A locker cabinet stands on two lengthwise beams, one near the front and one near the back, and each beam rests on two posts. Design one beam for both places; 300 a year.

All positions run along the beam from its middle. The posts are 20 mm round with an M8 thread in the top, at 280 mm either side. The cabinet's floor lies 20 mm above the post tops and takes M5 screws from above at 60 and 340 mm. At the back, M4 screws also pass straight down through floor and beam at 130 and 240 mm. The floor leaves room for 805 mm of length.

Over a lift sill a beam sees up to 700 N at the middle and 350 N near each end, 96 mm outside the posts.

The 20 mm between posts and floor sets the height, so I use 20 mm square tube with 2 mm wall, sawn to 800 mm so that it runs under the end walls.

Taking 700 N in the middle without relief from the ends, the moment 60 mm out is 350 N x 220 mm = 77 N m. The holes for the floor's nuts leave about 510 mm³ there, or 150 N/mm². Over the posts, 350 N x 96 mm on some 325 mm³ gives about 103. S355 covers both.

The M8 screws must not stand up under the floor. Each head drops through a 13.5 mm hole in the top wall and bears inside on the bottom wall, which has a 9 mm hole.

Countersunk seats in the top take M5 rivet nuts, flush with the floor. Four 5.5 mm holes go right through for the back's screws. Both beams get them, so there is only one part to stock.

CAD program (CadQuery, mm):

```python
"""Floor beam."""

import cadquery as cq

POST_X = 280
BEAM = 20
BEAM_L = 800
FLOOR_SCREWS = (-340, -60, 60, 340)
BACK_SCREWS = (-240, -130, 130, 240)
TUBE_WALL = 2
TUBE_R = 3
CLEAR = {3: 3.4, 4: 4.5, 5: 5.5, 6: 6.6, 8: 9, 2.9: 3.2, 3.5: 4, 4.2: 4.5}
RIVET_NUT, HEAD_PASS = (7, 9.5, 11), {8: 13.5}      # M5: body, head, length; holes that a screw's head passes


def tube(length, side):
    """Square tube along x, about its middle."""
    inside = side - 2 * TUBE_WALL
    bore = cq.Workplane("XY").box(length, inside, inside).edges("|X").fillet(TUBE_R - TUBE_WALL)
    return cq.Workplane("XY").box(length, side, side).edges("|X").fillet(TUBE_R).cut(bore)


body, head, _ = RIVET_NUT
posts = [(-POST_X, 0), (POST_X, 0)]

beam = (
    tube(BEAM_L, BEAM)
    # a screw bears on the inside of the bottom wall, and its head passes the top wall
    .copyWorkplane(cq.Workplane("XY"))
    .pushPoints(posts)
    .hole(CLEAR[8], BEAM)
    .copyWorkplane(cq.Workplane("XY", origin=(0, 0, BEAM / 2)))
    .pushPoints(posts)
    .hole(HEAD_PASS[8], 2 * TUBE_WALL)
    # countersunk holes for rivet nuts in the top wall
    .pushPoints([(x, 0) for x in FLOOR_SCREWS])
    .cskHole(body, head, 90, 2 * TUBE_WALL)
    # through both walls
    .pushPoints([(x, 0) for x in BACK_SCREWS])
    .hole(CLEAR[5], 2 * BEAM)
)

result = beam
```
